Splash water must not enter a clutch between its 50.8 mm shaft and its adjusting nut, and this cover closes that gap. It is screwed to the hub's end face, the datum, over a 0.5 mm gasket, by eight M6 screws on a 72 mm circle from 22.5 degrees, and is centred in a 60 mm recess. The nut round it has an 81.6 mm lip from 1.3 to 3.3 mm and an 84 mm bore from there to 12.5 mm; it turns, moves 1 mm either way and must be stopped by the cover at the end of its outward travel. The fitter also needs to see where the locking holes lie, every 15 degrees from 0. Shaft and hub turn together, so no seal here runs at speed. The yearly need is 400.

Both gaps close with O-rings, since neither sees continuous rotation. The 51 mm bore has a groove with a 54.8 mm floor, which squeezes a 2.5 mm cord by 20% on the shaft. The outside, 83.7 mm, has an 80.6 mm floor for a 2 mm cord, squeezed by 15% in the nut.

Below that the cover narrows to an 81.2 mm neck to pass inside the nut's lip. The shoulder above the neck lies 4.3 mm from the hub, 1 mm over the lip, and is the nut's stop. A 59.9 mm spigot enters the recess by 1 mm.

C45 turned from tube is strong enough for the stop, and nickel plating resists splash. The 6.4 mm screw holes leave 1.1 mm of wall to the outer groove. Twenty-four engraved ticks, 15 degrees apart, show the fitter where the locking holes are.

CAD program (FreeCAD, mm):

```python
"""Seal cover. z is measured from the hub's far end, so the datum, the end face under the gasket, lies at HUB_TOP."""

import math

import FreeCAD as App
import Part
from FreeCAD import Vector

HUB_TOP = 92.5
RECESS_D = 60
PITCH = 2
LOCK_N = 24
LIP_TOP = 95.8
SCALE_N = 13
SCALE_STEP = 24
SCALE_HALF = (SCALE_N - 1) * SCALE_STEP / 2
TICK_DEPTH = 0.5
NUT_TRAVEL = PITCH * SCALE_HALF / 360 + 0.2  # either way: 144 degrees of setting, and 0.2 to spare
COVER_D, COVER_ID, COVER_TOP, COVER_EDGE, COVER_TICK = 83.7, 51, 103.7, 0.3, (36, 43)
SPIGOT_D, SPIGOT_Z = RECESS_D - 0.1, 91.5
GASKET_T = 0.5
COVER_Z = HUB_TOP + GASKET_T
NECK_D, NECK_TOP = 81.2, LIP_TOP + NUT_TRAVEL  # room for the nut's lip
SCREW_N = 8
SCREW_CIRCLE = 72
SCREW_AT = 22.5
SCREW_HOLE = 6.4
SHAFT_SEAL = (50, 2.5, 54.8, 3.3, 97.4)
COVER_SEAL = (80, 2, 80.6, 2.8, 100.4)
AXIS = Vector(0, 0, 1)


def turned(*section):
    """A body of revolution from its half section, given as (diameter, z)."""
    points = [Vector(d / 2, 0, z) for d, z in section]
    half = Part.Face(Part.makePolygon(points + points[:1]))
    return half.revolve(Vector(0, 0, 0), AXIS, 360)


def band(d1, d2, z1, z2):
    return turned((d1, z1), (d2, z1), (d2, z2), (d1, z2))


def seal_groove(seal, face_d):
    _, _, floor, width, z = seal
    return band(face_d, floor, z - width / 2, z + width / 2) if face_d < floor else \
        band(floor, face_d, z - width / 2, z + width / 2)


def tick(span, z, depth):
    """What a 90 degree engraver takes out along +x."""
    x = span[0]
    points = [Vector(x, -depth, z), Vector(x, 0, z - depth), Vector(x, depth, z)]
    groove = Part.Face(Part.makePolygon(points + points[:1])).extrude(Vector(span[1] - span[0], 0, 0))
    ends = []
    for r, angle in zip(span, (90, -90)):
        # half a cone, facing away from the groove
        end = Part.makeCone(0, depth, depth, Vector(r, 0, z - depth), AXIS, 180)
        ends.append(end.rotated(Vector(r, 0, 0), AXIS, angle))
    return groove.multiFuse(ends)


cover = turned((COVER_ID, SPIGOT_Z), (SPIGOT_D, SPIGOT_Z), (SPIGOT_D, COVER_Z), (NECK_D, COVER_Z),
               (NECK_D, NECK_TOP), (COVER_D, NECK_TOP), (COVER_D, COVER_TOP), (COVER_ID + 2 * COVER_EDGE, COVER_TOP),
               (COVER_ID, COVER_TOP - COVER_EDGE))
cover = cover.cut(seal_groove(SHAFT_SEAL, COVER_ID))
cover = cover.cut(seal_groove(COVER_SEAL, COVER_D))

for i in range(SCREW_N):
    a = math.radians(SCREW_AT + i * 360 / SCREW_N)
    at = Vector(SCREW_CIRCLE / 2 * math.cos(a), SCREW_CIRCLE / 2 * math.sin(a), SPIGOT_Z)
    cover = cover.cut(Part.makeCylinder(SCREW_HOLE / 2, COVER_TOP - SPIGOT_Z, at))

mark = tick(COVER_TICK, COVER_TOP, TICK_DEPTH)
for i in range(LOCK_N):  # one in line with each locking hole
    cover = cover.cut(mark.rotated(Vector(0, 0, 0), AXIS, i * 360 / LOCK_N))

result = cover.removeSplitter()
Part.show(result)
```
